The user of a small chop stand pulls its arm down by this grip, often with gloves on and sparks nearby.

1. It mounts on the flat outer face of an aluminium rim, 5.5 mm thick, through an 8.4 mm hole.
2. Behind the rim sits an M8 lock nut, 9.2 mm high, which cannot turn.
3. The worst load is 200 N across the grip, about 50 mm from the rim.
4. It must not work loose as the arm is pulled down thousands of times.
5. One whole hand must fit on it, and must not slide down onto the arm.
6. Workshop dust and damp; 20,000 a year.

A moulded grip is cheap and comfortable, but plastic in a clamped joint creeps and comes loose. So PP-GF30 is moulded over an M8 x 25 bolt and a collar nut that stands 1 mm out of the grip's foot. The rim is gripped between steel faces, and the hexagons of bolt and nut carry the tightening torque into the plastic.

On a grip of this length the middle of the hand lies about 60 mm from the rim, 10 mm further out than in need 3. The load then bends the joint with 200 N × 60 mm = 12 N m. At 1.85 kN of clamping the collar would just tip over its edge, 6.5 mm from the axis. To keep its whole face shut, a 13 mm ring around the 8.4 mm hole, takes 8 × 12,000 N mm × 13 mm / (13² + 8.4²) mm² = about 5.2 kN, still well within an M8 bolt. The stud stands out 16 mm, enough for rim and lock nut.

The grip is 115 mm long and swells to about 33 mm. A 47 mm flange keeps the hand off the arm and a lip marks the free end. It is cored from that end, leaving about 4.4 mm of wall at the belly. At the core's floor the bending stress is only about 9 MPa.

The length follows from need 5. A large hand is some 95 mm across the palm and a glove adds about 10 mm, which takes up the 105 mm between flange and lip. A 90 mm grip leaves only about 80 mm clear, 25 mm too little. The longer grip makes the stand about 21 mm taller, some 326 mm with its arm up. The stand's specification says 300 mm, and the lead engineer is asked to raise that figure.

CAD program (CadQuery, mm):

```python
"""Handle."""

import math
import cadquery as cq

FLATS = {5: 8, 6: 10, 8: 13, 10: 16}
HEX_HEAD = {5: 3.5, 6: 4, 8: 5.3, 10: 6.4}
NUT = {5: 4.7, 6: 5.2, 8: 6.8, 10: 8.4}
HANDLE_L, FLANGE_R, NECK_R, BELLY_R, WAIST_R, LIP_R = 115, 23.5, 12, 16, 14.2, 16.8  # 105 clear for a large gloved hand
STUD_IN = 9
COLLAR_R = 10


def handle_insert():
    """A bolt, and a nut that stands out of the grip's foot, so that the arm is clamped between steel faces."""
    shank = cq.Workplane("XY").circle(8 / 2).extrude(STUD_IN)
    head = hexagon(FLATS[8], HEX_HEAD[8]).translate((0, 0, STUD_IN))
    return hexagon(FLATS[8], NUT[8]).union(shank).union(head)


def hexagon(flats, height):
    prism = cq.Workplane("XY").polygon(6, flats / math.cos(math.pi / 6)).extrude(height)
    return (
        cq.Workplane("XY")
        .circle(flats * 0.58)
        .extrude(height)
        .edges("%CIRCLE")
        .chamfer(flats * 0.075)
        .intersect(prism)
    )


insert, floor = handle_insert(), STUD_IN + HEX_HEAD[8] + 2
throat, waist = (NECK_R - 1, 8.3), (WAIST_R, HANDLE_L - 7)
outline = (
    cq.Workplane("XY")
    .polyline([
        (0, 1), (COLLAR_R, 1), (COLLAR_R + 0.2, 6), (COLLAR_R + 2, 6),
        (FLANGE_R - 3, 2.6), (FLANGE_R, 2.4), (FLANGE_R, 5.6), throat,
    ])
    .threePointArc((BELLY_R, 55), waist)
    .polyline([
        (LIP_R, HANDLE_L - 2), (LIP_R, HANDLE_L),
        (12.4, HANDLE_L), (11.6, 40), (9.4, floor), (0, floor),  # the core has at least 0.6 degrees of draft
    ], includeCurrent=True)
    .close()
)
section = cq.Sketch().face(outline.val())
for corner, radius in [
    ((FLANGE_R, 2.4), 1.2),
    ((FLANGE_R, 5.6), 1.2),
    (throat, 4),
    (waist, 4),
    ((LIP_R, HANDLE_L - 2), 1),
    ((LIP_R, HANDLE_L), 1),
]:
    section = section.reset().vertices(cq.NearestToPointSelector((*corner, 0))).fillet(radius)
section = section.reset()

handle = (
    cq.Workplane("XZ")
    .placeSketch(section)
    .revolve(360, (0, 0, 0), (0, 1, 0))
    .cut(insert)
)

result = handle
```
